This upright plate carries the pump, nozzle lift and electronics of a bench dispenser. Datum: its front face at deck level, on the instrument's middle; (y right, z up), mm.

- Pump in front, 67 wide, and motor behind share the axis (-98, 148). Their 22 mm spigots, 3 and 2 long, must line up. Pump threads: M4 (-126/-70, 144/171). Motor threads: M3 on a 31 square, reachable only from the front before the pump is fitted.
- Front: lift rail, M3 screws (-20, 91.5/116.5/141.5/166.5); rod holders, M4 threads (-26/-14, 74/184); brace, M4 threads (-100, 22/52).
- Behind: power supply, 99 wide, M3 threads (24.5/79.5, 48); circuit board, M3 screws (-30/90, 104/170).
- Deck: M4 screws from below, 4 behind the face, y -120/-75/-20/90.
- A sensor lead passes through; the plate is earthed.
- Worst load: 80 N upward, 205 in front.
- Roof at z 194; another motor from y 119.
- 300 yearly.

Pump and motor shafts must line up, though they sit on opposite sides. One 22 mm bore through the plate takes both spigots, so a single cut sets the alignment. They fill 5 mm of its 8 mm thickness.

That thickness also leaves 2 mm on each side of the M4 threads in the lower edge. The worst push gives 80 x 205 = 16,400 N mm. Taken by only the 67 mm strip below the pump, less a 4.5 mm hole, it causes 16,400 / (62.5 x 8² / 6) = 25 MPa, low for 6061-T6.

The plate is 240 mm wide, which covers pump and power supply with 3.5 mm to spare at each end. It is 189 mm high, 5 mm above the top screws and 5 mm below the roof.

The motor's screws are countersunk, because the pump's block seats over two of them. The plate is milled and anodised, with threads and the earth screw's land masked.

The part in build123d (millimetres):

```python
"""Bulkhead. Here z counts from the bench, 20 below the deck; x = 0 is the front face."""

from build123d import *

PRESS = 0.02
FOOT_H = 10
BASE_T = 10
DECK = FOOT_H + BASE_T
EARTH_BULKHEAD = (-50, 90)
BULKHEAD_X, BULKHEAD_T, BULKHEAD_Y, BULKHEAD_TOP = 70, 8, (-135, 105), 209
BRACE_Y = -100
BRACE_ZS = (22, 52)
SUPPLY_AT = (52, 68)
SUPPLY_PITCH = 55
SUPPLY_SINK = 1
SUPPLY_HOLES = [(SUPPLY_AT[0] + s * SUPPLY_PITCH / 2, SUPPLY_AT[1]) for s in (-1, 1)]
CONTROL_AT = (30, 157)
CONTROL_HOLES = [(u, v) for u in (-60, 60) for v in (-33, 33)]
SPACERS = [(CONTROL_AT[0] - u, CONTROL_AT[1] + v) for u, v in CONTROL_HOLES]
CABLE_HOLE = (-52, 192)
PILOT_D = 22
MOTOR_HOLES = [(a, b) for a in (-15.5, 15.5) for b in (-15.5, 15.5)]
RAIL_PITCH = 25
PUMP_Y = -98
PUMP_Z = 168
MOUNT_HOLES = [(y, z) for y in (-28, 28) for z in (-4, 23)]
ARM_Y = -20
LIFT_RAIL_Z = 149
LIFT_RAIL = 100
ROD_HOLDER_T = 10
ROD_HOLDER_YS = (-6, 6)
ROD_HOLDER_HOLES = [(ARM_Y + y, LIFT_RAIL_Z + s * (LIFT_RAIL + ROD_HOLDER_T) / 2) for s in (-1, 1) for y in ROD_HOLDER_YS]
PITCH = {2.5: 0.45, 3: 0.5, 4: 0.7, 5: 0.8, 6: 1}
CLEAR = {2.5: 2.9, 3: 3.4, 4: 4.5}
CUT = Mode.SUBTRACT
DOWN = (Align.CENTER, Align.CENTER, Align.MAX)
WAY = {"+X": (1, 0, 0), "-X": (-1, 0, 0), "+Y": (0, 1, 0), "-Y": (0, -1, 0), "+Z": (0, 0, 1), "-Z": (0, 0, -1)}


def on(face, level, points=((0, 0),)):
    """Places on a face that looks that way; points give the other two coordinates in x, y, z order."""
    k = "XYZ".index(face[1])
    return [Plane((*p[:k], level, *p[k:]), (0, 1, 0) if k == 0 else (1, 0, 0), WAY[face]).location for p in points]


def span(a0, a1, b0, b1, r=0, mode=Mode.ADD):
    """A rectangle between limits, in the open sketch."""
    with Locations(((a0 + a1) / 2, (b0 + b1) / 2)):
        if r:
            RectangleRounded(abs(a1 - a0), abs(b1 - b0), r, mode=mode)
        else:
            Rectangle(abs(a1 - a0), abs(b1 - b0), mode=mode)


def holes(places, d, depth):
    with Locations(*places):
        Cylinder(d / 2, depth, align=DOWN, mode=CUT)


def tapped(places, d, depth):
    """Blind threads, with the tap drill two pitches deeper."""
    holes(places, d, depth)
    holes(places, d - PITCH[d], depth + 2 * PITCH[d])


def countersunk(places, d, depth, sunk=0):
    holes(places, CLEAR[d], depth)
    with Locations(*places):
        Cone(d / 2, 1.12 * d + sunk, 0.62 * d + sunk, align=DOWN, mode=CUT)


def rail_holes(length):
    count = round(length / RAIL_PITCH)
    return [(k - (count - 1) / 2) * RAIL_PITCH for k in range(count)]


LIFT_RAIL_HOLES = [(ARM_Y, LIFT_RAIL_Z + a) for a in rail_holes(LIFT_RAIL)]
BULKHEAD_FEET = [(BULKHEAD_X - BULKHEAD_T / 2, y) for y in (-120, -75, -20, 90)]
BULKHEAD_M4 = ROD_HOLDER_HOLES + [(PUMP_Y + y, PUMP_Z + z) for y, z in MOUNT_HOLES] + [(BRACE_Y, DECK + z) for z in BRACE_ZS]
PUMP_MOTOR_HOLES = [(PUMP_Y + a, PUMP_Z + b) for a, b in MOTOR_HOLES]

with BuildPart() as p:
    with BuildSketch(Plane.YZ):
        span(*BULKHEAD_Y, DECK, BULKHEAD_TOP, 3)
    extrude(amount=-BULKHEAD_T)
    holes(on("+X", 0, [(PUMP_Y, PUMP_Z)]), PILOT_D + PRESS, BULKHEAD_T)  # centres both motor and pump
    holes(on("+X", 0, [EARTH_BULKHEAD]), 4, BULKHEAD_T)
    holes(on("+X", 0, [CABLE_HOLE]), 16, BULKHEAD_T)
    countersunk(on("+X", 0, PUMP_MOTOR_HOLES), 3, BULKHEAD_T)
    countersunk(on("+X", 0, SUPPLY_HOLES), 3, BULKHEAD_T, SUPPLY_SINK)  # the screws enter the supply by 3
    holes(on("+X", 0, BULKHEAD_M4), CLEAR[4], BULKHEAD_T)
    holes(on("+X", 0, LIFT_RAIL_HOLES + SPACERS), 3, BULKHEAD_T)
    tapped(on("-Z", DECK, [(x - BULKHEAD_X, y) for x, y in BULKHEAD_FEET]), 4, 12)

result = p.part
```
